- Holds a forward-looking laser range sensor ahead of a robot's front wheel.
- Datum: x forward from the wheel's axle, y sideways from the wheel's middle plane, z down from the deck's underside.
- Deck: flat, ends at x 85. Two M4 threads at x 53 and 73, y 58.
- Sensor: 60 g, 46 mm long, 36 mm high and 26 mm deep. Two M4 threads in its side, at x 78 and 104, z 72. It sits on the side away from the wheel's middle plane.
- Wheel: 52 mm radius, reaching to y 32; axle at z 82. Its fork fills y 35 to 49 as far forward as x 28.
- Vibration from driving on strands; rain. 12 a year.

The sensor weighs little, so the task is to reach past the wheel without touching it. One bent sheet does it: a flange under the deck and a plate that hangs down beside the wheel.

The plate's inner face lies at y = 36, 4 mm outside the wheel, and its rear edge at x = 35 clears the fork by 7 mm. The flange is 34 mm wide and 48 mm long, and ends just inside the deck's front edge. Lower down, between z = 40 and 104, the plate steps forward to x = 123, so both sensor screws have metal round them.

I use 3 mm 5052-H32, which bends without cracking at a 4 mm inside radius. All four holes are 4.5 mm, because the threads are in the deck and the sensor. The front corners are rounded to 20 mm.

The part in CadQuery (millimetres):

```python
"""Nose plate. Carries the range sensor ahead of the front wheel; its origin is the rear corner of its flange, at the brief's x 35, y 36, z 0. Here x runs rearward and z up."""

import cadquery as cq

RAIL_TOP = 394
BOX_H = 20
PLATE = 6
DECK_TOP = RAIL_TOP - BOX_H / 2
DECK_Z = DECK_TOP - PLATE
NOSE_Y, NOSE_T, NOSE_FROM, NOSE_TO, NOSE_LOW, NOSE_HIGH, NOSE_NECK, NOSE_FLANGE = 36, 3, -478, -390, 274, 338, -438, 34
NOSE_SCREWS = [(x, NOSE_Y + 22) for x in (-428, -408)]
RANGER_AT = (-446, 306)
RANGER_HOLES = 26
CLEAR = {3: 3.4, 4: 4.5, 5: 5.5, 6: 6.6, 10: 10.5}


def nearest(*point):
    """Selects the edge whose centre is nearest to the point."""
    return cq.selectors.NearestToPointSelector(point)


def local(points):
    return [(x - NOSE_TO, z - DECK_Z) for x, z in points]


length = NOSE_TO - NOSE_FROM
low = NOSE_LOW - DECK_Z
bend = NOSE_T + 1

folded = (
    cq.Workplane("YZ")
    .polyline([(NOSE_FLANGE, 0), (0, 0), (0, low), (NOSE_T, low), (NOSE_T, -NOSE_T), (NOSE_FLANGE, -NOSE_T)])
    .close()
    .extrude(-length)
    .edges(nearest(-length / 2, 0, 0)).fillet(bend + NOSE_T)
    .edges(nearest(-length / 2, NOSE_T, -NOSE_T)).fillet(bend)
)

outline = (
    cq.Workplane("XZ")
    .polyline(local([(NOSE_TO, DECK_Z), (NOSE_NECK, DECK_Z), (NOSE_NECK, NOSE_HIGH), (NOSE_FROM, NOSE_HIGH), (NOSE_FROM, NOSE_LOW), (NOSE_TO, NOSE_LOW)]))
    .close()
    .extrude(-NOSE_FLANGE)
    .edges("|Y and <X").fillet(20)
    .edges(nearest(NOSE_NECK - NOSE_TO, NOSE_FLANGE / 2, NOSE_HIGH - DECK_Z)).fillet(6)
    .edges(nearest(0, NOSE_FLANGE / 2, low)).fillet(4)
)

plate = (
    folded.intersect(outline)
    .copyWorkplane(cq.Workplane("XZ"))
    .pushPoints(local([(RANGER_AT[0] + side * RANGER_HOLES / 2, RANGER_AT[1]) for side in (-1, 1)]))
    .hole(CLEAR[4], NOSE_T)
    .copyWorkplane(cq.Workplane("XY"))
    .pushPoints([(x - NOSE_TO, y - NOSE_Y) for x, y in NOSE_SCREWS])
    .hole(CLEAR[4], NOSE_T)
)

result = plate
```
